The paint hoses of a spraying robot climb the outside of its lower arm as one bundle, 21 mm thick. They are replaced often, so they should be held with a plain cable tie that can be cut.

The arm has two small flat pads for this, each with two M5 threads 22 mm apart along the arm. Take the line through the threads as datum. The bundle runs parallel to it, its centre 34.5 mm off the pad and 21 mm to the rear.

If the hoses snag, reckon with 150 N across the bundle. Paint mist settles here, and cleaning follows. Two supports an arm, 2,000 a year.

A folded angle puts a support under the bundle with one bend. It is 40 mm wide, laser cut from 3.04 mm S355 and folded to an inside radius of 6 mm.

The upright leg is 24 mm high, so a 21 mm bundle resting on its edge has its centre at 34.5. An 8 mm hole, 9 mm below that edge, takes the tie. It lies only 2 mm from the bend and would be pulled oval, so it is drilled after folding. Left square, the leg's upper edge and the hole's rims would chafe the hoses and the tie as the arm moves. So they are rounded to 1 mm before plating, the ends of the edge included.

The foot reaches 22 mm to the rear of the screws and 9 mm ahead of them. A snag of 150 N at 34.5 mm makes 5.2 N m. The weakest section runs through the two 5.5 mm screw holes: 29 mm of sheet, 116 MPa, a third of the steel's yield. Zinc plating guards it against cleaning.

The part in build123d (millimetres):

```python
"""Hose bracket. The origin lies on the pad, midway between the two threads; y runs up the arm, z off the pad and -x to the rear."""

import math
from collections import namedtuple
from build123d import *

SHEET = 3.04
CLEAR = {3: 3.4, 4: 4.5, 5: 5.5, 6: 6.6, 8: 9, 10: 11}
CUT = Mode.SUBTRACT


def xy(z, x=0, y=0):
    return Plane((x, y, z), (1, 0, 0), (0, 0, 1))


def yz(x, y=0, z=0):
    return Plane((x, y, z), (0, 1, 0), (1, 0, 0))


def xz(y, x=0, z=0):
    """Looks along -y, down the arm."""
    return Plane((x, y, z), (1, 0, 0), (0, -1, 0))


def grid(us, vs):
    return [(u, v) for u in us for v in vs]


def outline(corners):
    """A sketch through corners (u, v) or (u, v, radius)."""
    if not isinstance(corners, list):
        return corners
    points = [c[:2] for c in corners]
    turn = sum(a[0] * b[1] - b[0] * a[1] for a, b in zip(points, points[1:] + points[:1]))
    with BuildSketch() as sketch:
        Polygon(*points[::1 if turn > 0 else -1], align=None)
        for u, v, radius in (c for c in corners if len(c) > 2 and c[2]):
            fillet(sketch.vertices().sort_by_distance((u, v, 0))[0], radius)
    return sketch.sketch


def stadium(u0, u1, width):
    with BuildSketch() as sketch:
        with Locations(((u0 + u1) / 2, 0)):
            SlotCenterToCenter(u1 - u0, width)
    return sketch.sketch


def prism(plane, corners, height, draft=0, edge=0, mode=Mode.ADD):
    """Extrudes an outline from a plane, with draft and a rounded far edge."""
    way = plane.z_dir * math.copysign(1, height)
    face = plane * outline(corners).face()
    with BuildPart() as body:
        extrude(face if face.normal_at().dot(way) > 0 else -face, abs(height), taper=draft)
        if edge:
            fillet(body.faces().sort_by(Axis(plane.origin, way))[-1].edges(), edge)
    add(body.part, mode=mode)


def turned(profile, plane=Plane.XY, mode=Mode.ADD, arc=360):
    """Revolves corners (radius, height) about a plane's normal."""
    section = Plane(plane.origin, plane.x_dir, -plane.y_dir) * outline(profile).face()
    revolve(section, Axis(plane.origin, plane.z_dir), arc, mode=mode)


Feature = namedtuple("Feature", "kind points way d depth pitch lead")


def feature(kind, plane, spots, d, depth, side=1, pitch=0, lead=0):
    return Feature(kind, [plane.from_local_coords((u, v, 0)) for u, v in spots], plane.z_dir * side, d, depth, pitch, lead)


def drilled(plane, spots, d, depth, side=1):
    return feature("drill", plane, spots, d, depth, side)


def cutter(f):
    """What one hole of a feature takes away, below z = 0."""
    r, floor = f.d / 2, -f.depth
    profile = [(0, 0), (r + f.lead, 0), (r, -f.lead)] if f.lead else [(0, 0), (r, 0)]
    profile += [(r, floor)]
    if f.kind == "tap":  # the tap drill runs on for three pitches
        core = r - f.pitch / 2
        profile += [(core, floor), (core, floor - 3 * f.pitch)]
        floor -= 3 * f.pitch + core * math.tan(math.radians(20))
    if f.kind == "ream":  # the drill runs on past the reamer
        profile += [(r - 0.1, floor), (r - 0.1, floor - 0.6)]
        floor -= 0.6 + (r - 0.1) * math.tan(math.radians(20))
    with BuildPart() as tool:
        turned(profile + [(0, floor)])
    return tool.part


def over(f, lift=0, frame=Location()):
    """The places of the screws of a feature, with their heads lift above it."""
    return [frame * Plane(p + f.way * lift, z_dir=f.way).location for p in f.points]


def machine(features):
    for f in features.values():
        if f.kind == "slot":
            start, end = f.points
            prism(Plane(start, end - start, f.way), stadium(0, (end - start).length, f.d), -f.depth, mode=CUT)
        else:
            tool = cutter(f)
            add([place * tool for place in over(f)], mode=CUT)


BRACKET_PITCH = 22
BRACKET_W = 40
BRACKET_TOE = 9
BRACKET_HEEL = 22
BRACKET_H = 24
TIE_HOLE = (8, 9)
BRACKET_BEND = 6
BRACKET_EDGE = 1  # rounding where the hoses and the tie bear, made before plating


def angle_section(toe, heel, height, t, radius):
    return [(toe, 0), (-heel, 0, radius + t), (-heel, height), (t - heel, height), (t - heel, t, radius), (toe, t)]


def bracket_cuts(height):
    return {"screw holes": drilled(xy(SHEET), grid((0,), (-BRACKET_PITCH / 2, BRACKET_PITCH / 2)), CLEAR[5], SHEET),
            "tie hole": drilled(yz(-BRACKET_HEEL), [(0, height - TIE_HOLE[1])], TIE_HOLE[0], SHEET, -1)}


height = BRACKET_H

with BuildPart() as bracket:
    prism(xz(BRACKET_W / 2), angle_section(BRACKET_TOE, BRACKET_HEEL, height, SHEET, BRACKET_BEND), BRACKET_W)
    machine(bracket_cuts(height))
    rims = [e for e in bracket.edges().filter_by(GeomType.CIRCLE) if abs(e.radius - TIE_HOLE[0] / 2) < 0.01]
    fillet([*bracket.faces().sort_by(Axis.Z)[-1].edges(), *rims], BRACKET_EDGE)

result = bracket.part
```
